- Carries a motor's torque along a robot's forearm to a small bevel shaft in the wrist.
- Datum: the motor shaft's shoulder.
- Motor end: shaft 16 mm, 31 mm long, key 5 mm wide from 3 to 28 mm. This end must slide on during assembly, and come off when the motor is drawn.
- Wrist end: a 16.03 mm seat about 27 mm long, cross-drilled 5 mm for a pin, 817.8 mm from the datum. The joined shaft stops 831.8 mm from the datum. This joint stays together.
- Room: it runs inside other turning parts, of 28 mm bore over the first 73 mm and 39 mm beyond.
- 13 N m peak, up to 3200 rpm, no bearing in between.
- Length must be free to change with heat by about half a millimetre.
- 300 per year.

At 13 N m the twist is slight, about 5 MPa. The long unsupported span at 3200 rpm is what sizes the shaft, since it must stay below its first bending resonance. A tube of 25 mm with 5 mm walls, taken as simply supported over 0.83 m, reaches that at about 5100 rpm. It still clears the 28 mm bore by 1.5 mm a side.

It is sawn from drawn S355 tube, and only the ends are machined. The wrist end is bored 16 mm for 28 mm, pressed on the 16.03 mm seat and cross-drilled for the pin.

The motor end is bored 16.03 mm and slides. A slot through the wall, 5.02 mm wide, takes the key. Its mouth flares by 2.5 mm a side, so the key finds its way in. At 831.2 mm long the shaft keeps 0.6 mm of end float for heat.

The model, in OpenSCAD:

```openscad
/* Inner shaft. Its wrist end is at z = 0; the brief's datum, the motor shaft's shoulder, lies at z = 831.8. */

$fn = 96;
eps = 0.01;

FOREARM_LENGTH = 975.5;
STOCK = 3;  // how far a hole's cutter reaches beyond the face
LEAD_IN = 0.8;

// The long motor
MOTOR_COLLAR = 23;  // the shaft's shoulder above the flange face
MOTOR_KEY = 5;  // width

PLATE_X = -46;
PINION_4_X = PLATE_X + MOTOR_COLLAR;
SPRING_PIN = 5;
PRESSED_LENGTH = 28;

JOURNAL_D = 17;
SHAFT_END_D = 16;
INPUT_SHOULDER_Z = 167;

// at the tube's sliding end
END_FLOAT = 0.6;
KEY_PLAY = 0.02;
SLOT_FLARE = 2.5;
TUBE_SOCKET = 34;

INNER_SHAFT_Z = INPUT_SHOULDER_Z - LEAD_IN + (JOURNAL_D - SHAFT_END_D) / 2;  // its lead-in meets the input bevel's shoulder

// The tube
d = 25;
wall = 5;
length = FOREARM_LENGTH - INNER_SHAFT_Z - PINION_4_X - END_FLOAT;
pressed = SHAFT_END_D;
sliding = SHAFT_END_D + 0.03;
slot = 29;

// A fitting bore with its lead-in, `depth` down from its mouth at z = 0.
module bore(d, depth) {
    r = d / 2;
    rotate_extrude()
        polygon([
            [0, -depth], [r, -depth], [r, -LEAD_IN],
            [r + LEAD_IN + eps, eps], [0, eps]
        ]);
}

module cross_hole(d, z) {
    translate([0, 0, z])
        rotate([0, 90, 0])
            cylinder(d = SPRING_PIN, h = d + 2 * STOCK, center = true);
}

// The flared slot for the hub's key, open at z = 0, on the +x side.
module key_slot(key) {
    half = (key + KEY_PLAY) / 2;
    translate([d / 2 - wall - 3, 0, 0])
        rotate([90, 0, 90])
            linear_extrude(2 * key) {
                hull()
                    for (side = [-1, 1])
                        translate([0, side * (slot - half)])
                            circle(half);
                polygon([
                    [-half, -SLOT_FLARE], [half, -SLOT_FLARE],
                    [half + SLOT_FLARE + eps, eps], [-half - SLOT_FLARE - eps, eps]
                ]);
            }
}

// A long tube, pressed and pinned on to a hub at z = 0. Its other end slides over a hub, whose key enters a flared slot.
difference() {
    cylinder(d = d, h = length);
    translate([0, 0, -eps])
        cylinder(r = d / 2 - wall, h = length + 2 * eps);

    mirror([0, 0, 1])
        bore(pressed, PRESSED_LENGTH);
    translate([0, 0, length])
        bore(sliding, TUBE_SOCKET);

    cross_hole(d, PRESSED_LENGTH / 2);

    translate([0, 0, length])
        key_slot(MOTOR_KEY);
}
```
